Four infrared emitters at 940 nm look out sideways from a drone's obstacle sensor, each through a round port that this part closes. The port's bore is 6.2 mm across and 3.4 deep from its outer face, and ends on a ledge round a 4.6 mm hole through which the emitter shines. The part must pass the infrared, hide what lies behind and keep dust out; it carries no load. Production is 400,000 a year.

PC can be dyed so that it looks black yet passes 940 nm, and a disc this small costs little to mould in quantity.

It is 6.0 across, which leaves 0.1 all round in the bore for easy placing, and 1.0 thick. Its flat back rests on the ledge, 0.7 wide all round, where a little glue holds it clear of the 4.6 beam.

The front has a shallow dome of 5 mm radius, 0.5 high and about 4.4 across. At 1.5 in all, the part stays 1.9 below the port's face, where fingers and table tops do not scratch it. The disc is the same at any turn, so it needs no orientation in assembly beyond dome outward.

The part in build123d (millimetres):

```python
"""Port filter."""

import math
from build123d import *

THIN = 1.0
PORT_BORE = 6.2


def turned_cap(radius, high):
    """The top of a ball about the origin."""
    rim = (math.sqrt(radius ** 2 - (radius - high) ** 2), 0, radius - high)
    middle = (Vector(rim) + Vector(0, 0, radius)).normalized() * radius
    edges = [Edge.make_three_point_arc(rim, middle, (0, 0, radius)), Edge.make_line((0, 0, radius), (0, 0, radius - high)), Edge.make_line((0, 0, radius - high), rim)]
    return Solid.revolve(Face(Wire(edges)), 360, Axis.Z)


with BuildPart() as glass:
    Cylinder(PORT_BORE / 2 - 0.1, THIN, align=(Align.CENTER, Align.CENTER, Align.MIN))
    add(Pos(0, 0, THIN + 0.5 - 5) * turned_cap(5, 0.6))

result = glass.part
```
